- The straight middle of a robot's upper arm, joining two castings. Cables run inside.
- Datum: one end face, z along the tube; u in the plane in which the arm swings, v across it.
- The castings' shoulders stand 185 mm apart. Their necks measure 52 mm in u and 41 in v, with sides crowned by 2.5 mm and corners of 5.5; the tube continues that outline.
- Each casting has a spigot 21 mm long, 44.92 × 30.92 mm, with corners of 5.46 mm and three M3 threads in each wide face, 6.5 mm from the shoulder, at u = −11, 0 and 11. Bonding is allowed as well.
- A soft band, 13 mm wide, covers the screws at each end. Its seat lies 1 mm below the skin.
- Worst bending: 101 N m in either plane, at a brake stop.
- Splashes outside. 800 a year.

One outline runs the whole length, so the tube is an extrusion in 6063-T6, which leaves only the ends to machine. It is drawn with a 44.2 × 30.2 mm hollow. Each end is then milled out to 45 × 31 over 22 mm, which gives the spigot 0.08 mm of play for adhesive and 1 mm of room at its tip. A 0.5 mm lead-in helps it enter.

The outside is cut back by 1 mm over 13 mm at each end to seat the bands. Six countersunk M3 go through each of those grooves, their heads 0.3 mm below its floor.

The weakest section lies there, through the screw holes. Without counting the spigot, its modulus across the arm is about 4,000 mm³, so 101 N m makes about 25 MPa. That is far below the alloy's yield, so the walls are set by the spigots and countersinks, not by strength.

CAD program (CadQuery, mm):

```python
"""Upper arm tube."""

import math
import cadquery as cq

TUBE_STOCK = 0.4  # inside the extrusions
LEAD_IN = 0.5
CLEARANCES = {2.5: 2.9, 3: 3.4, 4: 4.5, 5: 5.5, 6: 6.6}
SUNK_HEAD = 6.72  # ISO 10642 M3
SUNK = 0.3  # countersunk heads lie this far under a curved face
LINK_BAND_W, LINK_BAND_T = 13, 1
LINK_CROWN, LINK_CORNER = 2.5, 5.5
SOCKET_DEPTH = 22
SOCKET_CORNER = 5.5
TUBE_SCREWS = (-11, 0, 11)  # across each crowned face

depth = 52  # in the plane of the arm
width = 41  # over the crowned sides
start = 47.5  # tube ends, from the inner axis
end = 232.5
length = end - start
socket = depth - 7, width - 10
radius = (depth ** 2 / 4 + LINK_CROWN ** 2) / (2 * LINK_CROWN)


def link_body(z, height, inset=0):
    """Flat front and back, crowned sides; x is the depth."""
    u, v, r = depth / 2 - inset, width / 2 - inset, radius - inset
    corner = v - r + math.sqrt(r ** 2 - u ** 2)
    return (
        cq.Workplane("XY", origin=(0, 0, z))
        .moveTo(u, -corner)
        .lineTo(u, corner)
        .threePointArc((0, v), (-u, corner))
        .lineTo(-u, -corner)
        .threePointArc((0, -v), (u, -corner))
        .close()
        .extrude(height)
        .edges("|Z")
        .fillet(LINK_CORNER - inset)
    )


def socket_section(inset=0):
    return (
        cq.Sketch()
        .rect(socket[0] - 2 * inset, socket[1] - 2 * inset)
        .vertices()
        .fillet(max(SOCKET_CORNER - inset, 3))
    )


def skin(u):
    return width / 2 - LINK_BAND_T - u * u / (2 * radius)


tube = link_body(0, length, inset=LINK_BAND_T).union(
    link_body(LINK_BAND_W, length - 2 * LINK_BAND_W)
)
tube = tube.cut(cq.Workplane("XY").placeSketch(socket_section(TUBE_STOCK)).extrude(length))

# sockets and their lead-ins, at both ends
pocket = cq.Workplane("XY").placeSketch(socket_section()).extrude(SOCKET_DEPTH)
lead_in = cq.Workplane("XY").placeSketch(socket_section(-LEAD_IN)).extrude(LEAD_IN, taper=45)
for tool in (pocket, lead_in):
    tube = tube.cut(tool).cut(tool.mirror("XY", (0, 0, length / 2)))

# spigot screws
r, sink, mouth = CLEARANCES[3] / 2, SUNK_HEAD + 2 * SUNK, 0.3
screw = (
    cq.Workplane("XY")
    .polyline([
        (0, mouth),
        (sink / 2 + mouth, mouth),
        (r, r - sink / 2),
        (r, -4.5),
        (0, -4.5),
    ])
    .close()
    .revolve(360, (0, 0, 0), (0, 1, 0))
)
for z in (LINK_BAND_W / 2, length - LINK_BAND_W / 2):
    for u in TUBE_SCREWS:
        hole = screw.translate((u, skin(u), z))
        tube = tube.cut(hole).cut(hole.mirror("XZ"))

result = tube
```
